This is the upper skin of a low warehouse vehicle. It keeps dust and fingers out around a turning disc, and carries no load but a leaning hand. Heights are from the floor, plan sizes from the disc's axis, X forward.
- Disc: radius 302, and the cover must lift off over it. Racks rest on its top, at 194 when lowered, so stay below that.
- A flat ring, radius 274 to 310, top at 157, supports the cover around the disc. Beside the tyres it is cut off straight at Y = ±303.
- Front and rear covers: arcs of radius 590 about points 115 beyond the axis. Their top edges, at 161 and within radius 570, tuck under yours and slide inward 8 when bumped.
- Side covers begin at Y = ±330 and wrap the four corners.
- Tyres: Y = 305 to 355 at X = 0, top at 160, rising another 5.4.
- Battery plugs reach 173 at X = -360.

Indoor use. 200 a year.

A large, shallow skin at 200 a year suits vacuum-formed ABS, 3 mm thick, trimmed by router; an injection mould this size would not pay.

The deck lies at 183, which is 11 mm below the disc's top and still clears the battery plugs. Toward both ends it falls to a lip at 157, 4 mm below the top edges of the end covers, so they can slide in under it.

Around the disc the sheet turns down into a well that stands on the flat ring. Its wall is about 305 in radius at the foot, 3 mm clear of the disc, and opens upward by 4 degrees, which also lets it leave the tool. A bead 2 mm high around the well stiffens that edge.

Beside the tyres the well's wall would meet the rubber, so it is cut away up to 168 over 84 mm of length. That leaves 2.6 mm over a fully raised tyre. The lip's four corners are cut back for the side covers.

CAD program (FreeCAD, mm):

```python
"""Top cover."""

import math
import FreeCAD as App
import Part
from FreeCAD import Vector

LENGTH = 950
HEIGHT = 194
SIDES = (1, -1)  # left, right
WALL, GAP = 3, 0.6
SEAM_Y = 330
END_R = 590  # nose and tail in plan
END_X = LENGTH / 2 - END_R  # centre of the nose's arc
DECK_Z, LIP_Z, LIP_R = 183, 157, END_R - 14
WELL_R, WELL_Z = 305, 149  # the top cover lifts off over the disc; the wall of its well stands on the guard ring
LIP_NOTCH = 22
ARCH_X = 42
ARCH_Z = 168


def rounded_profile(points, inset=0):
    """A closed outline through (u, v) or (u, v, corner radius), set in by inset."""
    corners = []
    for i, p in enumerate(points):
        before, after = points[i - 1], points[(i + 1) % len(points)]
        d1 = Vector(p[0] - before[0], 0, p[1] - before[1]).normalize()
        d2 = Vector(after[0] - p[0], 0, after[1] - p[1]).normalize()
        # the points run anticlockwise, so the inside is on the left
        n1, n2 = Vector(-d1.z, 0, d1.x), Vector(-d2.z, 0, d2.x)
        inward = (n1 + n2) * (1 / (1 + n1.dot(n2)))
        corner = Vector(p[0], 0, p[1]) + inward * inset
        if len(p) > 2:
            r = p[2] - inset
            t = r * math.tan(d1.getAngle(d2) / 2)
            middle = corner + inward * (r - r / inward.Length)
            corners.append([corner - d1 * t, middle, corner + d2 * t])
        else:
            corners.append([corner])
    edges = []
    for corner, following in zip(corners, corners[1:] + corners[:1]):
        if len(corner) == 3:
            edges.append(Part.Arc(*corner).toShape())
        edges.append(Part.makeLine(corner[-1], following[0]))
    return Part.Face(Part.Wire(edges))


def slab(x, y, z):
    return Part.makeBox(x[1] - x[0], y[1] - y[0], z[1] - z[0], Vector(x[0], y[0], z[0]))


def turned(points, inset, angle):
    """A section in radius and height, swept about the z axis."""
    solid = rounded_profile(points, inset).revolve(Vector(0, 0, 0), Vector(0, 0, 1), angle)
    if solid.Volume < 0:
        solid.reverse()
    return solid


DECK = [(20, 130), (LIP_R + 30, 130), (LIP_R + 1, LIP_Z, 12), (LIP_R - 43, LIP_Z + 20, 40), (450, DECK_Z, 400), (20, DECK_Z)]
BEAD = [(270, 140), (350, 140), (350, DECK_Z - 3), (WELL_R + 12, DECK_Z + 2, 30), (WELL_R + 2, DECK_Z + 2, 7), (WELL_R - 0.5, WELL_Z), (270, WELL_Z)]


def about_nose(points, inset, half_angle):
    """A section in radius and height, swept about the centre of the nose's arc."""
    sector = turned(points, inset, 2 * half_angle)
    return sector.rotated(Vector(0, 0, 0), Vector(0, 0, 1), -half_angle).translated(Vector(END_X, 0, 0))


def deck_form(inset):
    half = about_nose(DECK, inset, 80).common(slab((0, 520), (-370, 370), (140, 200)))
    bead = turned(BEAD, inset, 360)
    well = Part.makeCylinder(WELL_R + 7, 205 - WELL_Z, Vector(0, 0, WELL_Z - 5))
    deck = half.fuse(half.mirror(Vector(0, 0, 0), Vector(1, 0, 0))).removeSplitter()
    return deck.cut(well).fuse(bead).removeSplitter()


def lip_notches():
    """The four corners of the lip are cut back beside the side covers."""
    on_arc = lambda r, y: (END_X + math.sqrt(r * r - y * y), y)
    a, b = on_arc(LIP_R + 6, SEAM_Y - LIP_NOTCH), on_arc(LIP_R - LIP_NOTCH - 4, SEAM_Y + 4)
    return [[(i * x, j * y) for x, y in (a, (a[0], b[1]), b)] for i in SIDES for j in SIDES]


notches = []
for points in lip_notches():
    corners = [Vector(x, y, LIP_Z - 1) for x, y in points]
    notches.append(Part.Face(Part.makePolygon(corners + corners[:1])).extrude(Vector(0, 0, 40)))

cover = deck_form(0)
cover = cover.common(slab((-LENGTH, LENGTH), (GAP - SEAM_Y, SEAM_Y - GAP), (LIP_Z, HEIGHT)))
cover = cover.cut(deck_form(WALL))
for notch in notches:
    cover = cover.cut(notch)
cover = cover.cut(slab((-ARCH_X, ARCH_X), (-SEAM_Y, SEAM_Y), (LIP_Z, ARCH_Z)))

result = cover.removeSplitter()
Part.show(result)
```
